A 12.5 kg battery rises from below through a robot's base plate; above it a bridge must hold it down and carry the plug that it rises onto. Measured from the plate's top face and the battery's centre, the battery is 190 mm long, 284 mm wide and 49 mm high, in an opening 292 mm wide. M5 threads lie 166 mm to each side, in pairs 30 mm apart along the robot. Two sponge pads, 10 mm thick and squeezed to 7, press on the battery 120 mm to each side. The plug's foot must lie 10 mm above the battery, centred 60 mm to the left. Its nose, 36 mm across the robot by 18 mm, points down and floats by 3 mm each way, and its two M4 holes are 60 mm apart across the robot. Jolts reach 3 g. 100 are needed a year.

At 3 g the battery pushes up with 12.5 x 9.81 x 3 = 368 N, half on each pad. A folded strap of 5052-H32 does this job: laser cut, four bends, no tool.

The 3 mm sheet settles two heights at once. Its underside lies 7 mm above the battery, where the pads are squeezed as they should be, and its top lies at the plug's 10 mm. The legs stand 148 mm from the centre, 6 mm clear of the battery, and turn outward into feet with 6 mm holes, which take up the scatter of the bends.

The plug's window is 42 x 24 mm, the nose with its 3 mm of float all round. The strap is 52 mm wide, so 28 mm of metal remain beside the window. The bending moment there is 184 N x 29.5 mm = 5.4 N m, about 130 MPa, which this sheet bears without yielding. Two clinch nuts take the plug's screws, since 3 mm of aluminium is thin for M4 threads.

The part in FreeCAD (millimetres):

```python
"""Battery strap. Holds the pack down, and carries the plug onto which the pack rises."""

import math

import FreeCAD as App
import Part
from FreeCAD import Vector

THIN = 2
STRIP = 3
THICK = 8
BASE_Z = 180
BASE_TOP = BASE_Z + THICK
PAN_Z = 72
BATTERY_X = -156
BATTERY_SIZE = (190, 284, 160)
BATTERY_Z = PAN_Z + THIN + STRIP
STRAP_W = 52
STRAP_GAP = 7
STRAP_SCREWS = [(BATTERY_X + x, s * 166) for x in (-15, 15) for s in (-1, 1)]
BATTERY_PLUG_Y, BATTERY_PLUG_HOLES, BATTERY_PLUG_NOSE = 60, (60, 0), (36, 18, 14)  # the nose's last size is how far it enters the pack
CLEAR = {3: 3.4, 4: 4.5, 5: 5.5, 6: 6.6, 8: 9, 10: 10.5}
CLINCH_NUTS = {3: (4.2, 6.3, 1.5), 4: (5.4, 7.9, 2)}  # hole, body, height


def grid(size, at=(0, 0)):
    """The corners of a hole pattern; a size of 0 gives one row."""
    return sorted({(at[0] + i * size[0] / 2, at[1] + k * size[1] / 2) for i in (-1, 1) for k in (-1, 1)})


def crosswise(size, at):
    """The same pattern, of a unit that is turned by a right angle."""
    return grid(size[::-1], at)


def drill(shape, places, d, depth):
    """Holes straight down from each place."""
    return shape.cut([Part.makeCylinder(d / 2, depth, place, Vector(0, 0, -1)) for place in places])


def rounded(points, radii):
    """A flat face with a radius at each corner; a radius of 0 keeps it sharp."""
    edges = []
    last = None
    first = None
    for k, (p, r) in enumerate(zip(points, radii)):
        start = end = p
        if r:
            a = (points[k - 1] - p).normalize()
            b = (points[(k + 1) % len(points)] - p).normalize()
            angle = a.getAngle(b) / 2
            start = p + a * (r / math.tan(angle))
            end = p + b * (r / math.tan(angle))
            middle = p + (a + b).normalize() * (r / math.sin(angle) - r)
        if last is None:
            first = start
        else:
            edges.append(Part.LineSegment(last, start).toShape())
        if r:
            edges.append(Part.Arc(start, middle, end).toShape())
        last = end
    edges.append(Part.LineSegment(last, first).toShape())
    return Part.Face(Part.Wire(edges))


def folded(points, t, r=None):
    """The section of a bent sheet, across x: one face runs through the points, and the metal lies to its left."""
    r = r or t
    ways = [(b - a).normalize() for a, b in zip(points, points[1:])]
    lefts = [Vector(0, -way.z, way.y) for way in ways]
    others = [p + (a + b) * (t / (1 + a.dot(b))) for p, a, b in zip(points, lefts[:1] + lefts, lefts + lefts[-1:])]
    left_turns = [a.cross(b).x > 0 for a, b in zip(ways, ways[1:])]
    radii = [0] + [r + t if left else r for left in left_turns] + [0]
    other_radii = [0] + [r if left else r + t for left in left_turns] + [0]
    return rounded(points + others[::-1], radii + other_radii[::-1])


STRAP_Z = BATTERY_Z + BATTERY_SIZE[2] + STRAP_GAP

height, half = STRAP_Z - BASE_TOP, BATTERY_SIZE[1] / 2 + 6
leg = [(half + 30, 0), (half, 0), (half, height)]
points = [Vector(-STRAP_W / 2, y, z) for y, z in [(-y, z) for y, z in leg] + leg[::-1]]
strap = folded(points, STRIP).extrude(Vector(STRAP_W, 0, 0))
strap = drill(strap, [Vector(x - BATTERY_X, y, STRIP) for x, y in STRAP_SCREWS], CLEAR[5] + 0.5, STRIP)

top = height + STRIP
w, h = BATTERY_PLUG_NOSE[1] + 6, BATTERY_PLUG_NOSE[0] + 6
corners = [Vector(i * w / 2, BATTERY_PLUG_Y + k * h / 2, top) for i, k in ((-1, -1), (1, -1), (1, 1), (-1, 1))]
strap = strap.cut(rounded(corners, [4] * 4).extrude(Vector(0, 0, -STRIP)))
nuts = crosswise(BATTERY_PLUG_HOLES, (0, BATTERY_PLUG_Y))
strap = drill(strap, [Vector(x, y, top) for x, y in nuts], CLINCH_NUTS[4][0], STRIP)

result = strap
Part.show(result)
```
